Two 3 mm steel plates form the sides of a ball chute, and three of these hold them together.
- Distance between the plates' inner faces: 72.8 mm.
- Fixing: an M5 × 12 button-head screw through each plate, on the spacer's axis.
- The axis is 145 mm from the chute's centre of curvature. The curved floor's back comes nearest at the middle spacer, where it is at 138.9 mm, and the plates end at 151 mm.
- When a ball is thrown, one plate pushes across the other with about 300 N, shared by the three.
- The fitter must be able to stop the spacer from turning while he tightens it.
- Used outdoors; 9,000 a year.

With a screw at each end and nothing between, this can be plain bar, sawn to 72.8 mm and tapped. Hexagon bar gives the fitter flats for a spanner without any milling, and 6061-T6 aluminium needs no coating outdoors.

The 8 mm size follows from the space. Its corners reach 4.6 mm from the axis, so it stays 1.5 mm clear of the floor's back and inside the plates' edge. Round the M5 thread, 1.5 mm of wall remains at the flats.

Each spacer takes about 100 N sideways. Held at both ends, it bends with 100 × 72.8 / 2 = 3,640 N mm, which is 78 MPa at the tapped ends, well below what this alloy bears. The holes are 12 mm deep; the screws enter about 9 mm, so they can't bottom.

CAD program (CadQuery, mm):

```python
"""Chute spacer."""

import math

import cadquery as cq

CHUTE_HALF = 36.4
SPACER_AF = 8
SPACER_TAP = 12

spacer = (
    cq.Workplane("XY")
    .polygon(6, SPACER_AF / math.cos(math.pi / 6))
    .extrude(CHUTE_HALF, both=True)
    .faces(">Z")
    .workplane()
    .hole(5, SPACER_TAP)
    .faces("<Z")
    .workplane()
    .hole(5, SPACER_TAP)
)

result = spacer
```
